- Two of these carry a hollow cap that sticks out from the end of a machine's side wall and holds the end of a bellows.
- Datum: the wall's end face, at the underside of the cap's floor sheet, on the cap's middle line.
- The cap's front plate has its inner face 233 out from the wall. Its side sheets have their inner faces 97.2 either side of the middle, and are held by the gussets. Their lower edges can follow any line the gusset takes.
- Steel on the wall: on one side a buttress plate, from 64 to 97 off the middle. On the other a square tube, whose side face is only 88 off the middle. The tube reaches 145 below the datum, with a post under it. A plate closes the tube's end: it stands 2.7 out from the wall's end face, and its edge is 82.5 off the middle, which the gusset must clear.
- Load: someone leaning on the cap's front edge, 1000 N on one gusset.
- 480 a year, for a dusty workshop.

What settles the thickness is the tube side. The gusset's outer face lies against the side sheet at 97.2, while the tube starts at 88. A plate under 9.2 thick would miss the tube altogether, and 9.53 stock would only graze it. I take 12.7 mm S235, which laps the tube by 3.5 and leaves a ledge for a fillet weld.

The profile is a bracket: 150 deep at the wall, 15 at the nose, 233 long. The lower edge runs level for 105 and then slopes up, because the bending moment falls toward the nose. At the root, 1000 x 233 / (12.7 x 150² / 6) = 4.9 MPa, so the plate itself is lightly loaded. The narrow lap on the tube is the weak point, and the long weld down it matters more than the plate's strength.

Laser cutting gives the outline in one pass with no bends. The same piece serves both sides of the cap.

CAD program (CadQuery, mm):

```python
"""Cap gusset.

z is measured from the floor, and the brief's datum is at z = 835. y = 0 is the wall's end face, and the nose points to -y.
x = 0 is the middle of the plate's thickness, 90.9 off the cap's middle line.
"""

import cadquery as cq

PLATE = 4.76
LUG = 12.7
POST_TOP = 690
CAP_OUT = 238
CAP_CHIN = 835
CAP_NOSE = PLATE - CAP_OUT
CAP_BELLY = [(CAP_NOSE, 820), (-105, POST_TOP - 5), (0, POST_TOP - 5)]

gusset = (
    cq.Workplane("YZ")
    .polyline([*CAP_BELLY, (0, CAP_CHIN), (CAP_NOSE, CAP_CHIN)])
    .close()
    .extrude(LUG / 2, both=True)
)

result = gusset
```
